A gas balancer pulls between a robot's turret and its lower arm, and one of these pins holds each end. The balancer's eye has a 35 mm bore and is 31 mm wide. It hangs on one side only of a 25 mm thick lug, with 1 mm between them. The lug's outer face is flat, machined on the turret and plain plate on the lower arm, and offers a round area 80 mm across; it can be bored and tapped to suit. The pull varies between 17.6 and 23.5 kN as the arm swings. The pin must not turn or creep out, and has to come out from the lug's outer side when the balancer is changed. Yearly need: 200.

The eye is carried on one side only, so the pin bends at the lug's inner face. The lever is 1 + 31/2 = 16.5 mm, and 23,500 × 16.5 / 4,209 = 92 MPa. Because this load pulsates for the machine's whole life, the 34.99 mm shank has no step at that place. The material is quenched and tempered 42CrMo4, turned and blackened.

A head 72 mm wide and 8 thick lies on the lug's outer face. Four screws M8 on a 56 mm circle keep the pin from turning and creeping, and once they and the circlip at its far end are off, it can be drawn outward. Before any of these is loosened, the lower arm must be propped and the gas let off through the balancer's charging valve. The pull never falls below 17.6 kN by itself: it would jam the pin, and fling the balancer as the pin came free.

The shank is 64 mm long: 25 for the lug, 31 for the eye and 8 more for the gap and a circlip. The circlip's groove, 33 mm wide at its floor, lies 1 mm past the eye, where the pin no longer bends.

CAD program (OpenSCAD, mm):

```openscad
/* Balancer pin. */

$fn = 96;

EYE_W = 31;
PIN_D = 35;
PIN_RING = [56, 4];  // bolt circle and count
DISC_T = 25;
CLEAR = 9;  // M8
GROOVE = [33, 1.6];  // DIN 471: diameter and width
LEAD_IN = 0.5;
PIN_HEAD = 8;
HEAD_D = 72;
PIN = [[HEAD_D, PIN_HEAD], [PIN_D - 0.01, DISC_T + EYE_W + 8]];  // quenched and tempered bar, with no step where it bends: 92 MPa
CIRCLIP_AT = PIN_HEAD + DISC_T + EYE_W + 2;
eps = 1;

// Steps (diameter, length) from z = 0, with a lead-in on each edge.
module turned(steps) {
    head_r = steps[0][0] / 2;
    pin_r = steps[1][0] / 2;
    shoulder = steps[0][1];
    top = shoulder + steps[1][1];

    rotate_extrude()
        polygon([
            [0, 0],
            [head_r - LEAD_IN, 0],
            [head_r, LEAD_IN],
            [head_r, shoulder - LEAD_IN],
            [head_r - LEAD_IN, shoulder],
            [pin_r, shoulder],
            [pin_r, top - LEAD_IN],
            [pin_r - LEAD_IN, top],
            [0, top]
        ]);
}

module screws() {
    for (k = [0 : PIN_RING[1] - 1])
        rotate([0, 0, (180 + 360 * k) / PIN_RING[1]])
            translate([PIN_RING[0] / 2, 0, -eps])
                cylinder(d = CLEAR, h = PIN_HEAD + 2 * eps);
}

module circlip() {
    translate([0, 0, CIRCLIP_AT])
        rotate_extrude()
            translate([GROOVE[0] / 2, 0])
                square([(PIN_D - GROOVE[0]) / 2 + eps, GROOVE[1]]);
}

difference() {
    turned(PIN);
    screws();
    circlip();
}
```
